At the top of a robot's mast, one piece joins the tube to the plates that hold cameras and lamps.

- Mast: tube of 22 mm outside diameter, with a 5.5 mm cross hole 12 mm below its end, running in the direction of travel.
- Two upright side plates, 40 mm wide at the foot, hold cameras 80 mm wide between them. Each plate has two 5.5 mm holes for M5, 22 mm apart, 3 mm above the mast's cross hole.
- A lamp bracket of 2 mm sheet lies underneath, 12 mm below the cross hole. The mast passes through its middle, and it has two 5.5 mm holes 52 mm apart, across the direction of travel.
- The head weighs under 2 kg. Jolts put up to 60 N on it, 100 mm above the bracket.
- Outdoors, wet. 150 needed each year.

The cameras set the width: the side plates must stand 80 mm apart, so the block is 80 mm long and they screw flat to its ends. It is 40 mm wide, like their feet, and 30 mm high. I mill it from 6061-T6 bar and anodise it. A solid block has depth for threads in three faces, which folded sheet lacks.

The mast enters a 22.2 mm socket from below, 24 mm deep. That leaves a 6 mm roof, which seats the tube and keeps rain out. A 5.5 mm hole crosses the block 12 mm up, for a bolt through both. A jolt of 60 N at 100 mm makes 6 N m; over two thirds of the socket's depth that is 375 N on its wall.

Each end has two M5 threads, and the underside has two more for the lamp bracket. All are 12 mm deep and stay clear of the socket and of each other.

The part in FreeCAD (millimetres):

```python
"""Head block. The origin is the middle of its underside, 12 below the mast's cross hole; x is the direction of travel and z points up."""

import FreeCAD as App
import Part
from FreeCAD import Vector

X = Vector(1, 0, 0)
Y = Vector(0, 1, 0)
Z = Vector(0, 0, 1)
BOTH = (-1, 1)

PITCH = {3: 0.5, 4: 0.7, 5: 0.8, 6: 1, 8: 1.25}
CLEAR = {3: 3.4, 4: 4.5, 5: 5.5, 6: 6.6, 8: 9}
MAST_D = 22
HEAD_BLOCK = (40, 80, 30)
HEAD_SOCKET = 24
HEAD_BOLT_Z = 12
HEAD_SCREWS = [(-11, 15), (11, 15)]
LAMP_BRACKET_SCREWS = [(0, -26), (0, 26)]


def holes(spots, d, depth):
    """Cylinders to cut away, each from a point on a face and along a way into the part."""
    return [Part.makeCylinder(d / 2, depth, point, way) for point, way in spots]


def tap_drill(d, pitch):
    return round(d - pitch + 0.001, 1)


def tapped(spots, d, depth):
    """Blind threads, drilled three pitches deeper."""
    pitch = PITCH[d]
    return holes(spots, d, depth) + holes(spots, tap_drill(d, pitch), depth + 3 * pitch)


def block(size, r):
    box = Part.makeBox(*size, Vector(-size[0] / 2, -size[1] / 2, 0))
    upright = [e for e in box.Edges if e.BoundBox.ZLength > size[2] / 2]
    return box.makeFillet(r, upright)


cuts = holes([(Vector(0, 0, 0), Z)], MAST_D + 0.2, HEAD_SOCKET)
cuts += tapped([(Vector(x, y, 0), Z) for x, y in LAMP_BRACKET_SCREWS], 5, 12)
cuts += holes([(Vector(-HEAD_BLOCK[0] / 2, 0, HEAD_BOLT_Z), X)], CLEAR[5], HEAD_BLOCK[0])
cuts += tapped([(Vector(x, s * HEAD_BLOCK[1] / 2, z), Y * -s) for s in BOTH for x, z in HEAD_SCREWS], 5, 12)

head = block(HEAD_BLOCK, 3).cut(cuts).removeSplitter()

result = head
Part.show(result)
```
